- A round boss at the root of the thumb on an oversized display hand. It should look like the cap of a joint from several metres away.
- It sits on a flat facet of the hand's ABS shell, which has no holes for it.
- The fingers beside it are 101 to 108 mm thick; it should look about as wide.
- No load but its own weight, while a robot swings the hand at up to 3 g.
- Indoor fairs, touched by visitors.
- 300 a year.

Only the look of this piece matters, and it must stay on. I mould it in black ABS, which needs no paint and bonds well to the ABS shell.

It is 96 mm across, a little less than a finger, and 21 mm high. The top is slightly domed and meets the side in a 9 mm radius, so it catches the light like a turned cap and has no sharp edge to touch.

Inside it is hollow, with a nearly even wall of 3.5 to 3.9 mm that cools without sink marks. The side leans in by 1.7°, enough to leave the mould. The open foot is a flat ring of π/4 × (96² − 88.8²) = 1,045 mm², and this ring is glued to the facet. For so light a shell that is ample, and neither part needs pegs or screws.

The part in FreeCAD (millimetres):

```python
"""Thumb button."""

import FreeCAD as App
import Part
from FreeCAD import Vector

SHELL_WALL = 3.5
BUTTON_D = 96
BUTTON_H = 21


def corners(points):
    """The start, middle and end of each corner of a polygon of (r, z) or (r, z, radius)."""
    runs = []
    for before, here, after in zip(points[-1:] + points[:-1], points, points[1:] + points[:1]):
        at, r = Vector(here[0], 0, here[1]), here[2] if len(here) > 2 else 0
        if not r:
            runs.append((at, at, at))
            continue
        a = (Vector(before[0], 0, before[1]) - at).normalize()
        b = (Vector(after[0], 0, after[1]) - at).normalize()
        centre = at + (a + b) * (r / a.cross(b).Length)
        reach = (centre - at).dot(a)
        middle = centre + (at - centre).normalize() * r
        runs.append((at + a * reach, middle, at + b * reach))
    return runs


def turned(profile):
    """A profile of (r, z) or (r, z, radius), revolved about the Z axis."""
    runs, edges = corners(profile), []
    for (start, middle, end), following in zip(runs, runs[1:] + runs[:1]):
        if (end - start).Length > 1e-6:
            edges.append(Part.Arc(start, middle, end).toShape())
        edges.append(Part.LineSegment(end, following[0]).toShape())
    return Part.Face(Part.Wire(edges)).revolve(Vector(0, 0, 0), Vector(0, 0, 1), 360)


def button_body(wall=0):
    r, top = BUTTON_D / 2 - wall, BUTTON_H - wall
    return turned([(0, -wall), (r, -wall), (r - 0.5, top - 4, 9 - wall), (BUTTON_D / 5, top, 60), (0, top)])


result = button_body().cut(button_body(SHELL_WALL))
Part.show(result)
```
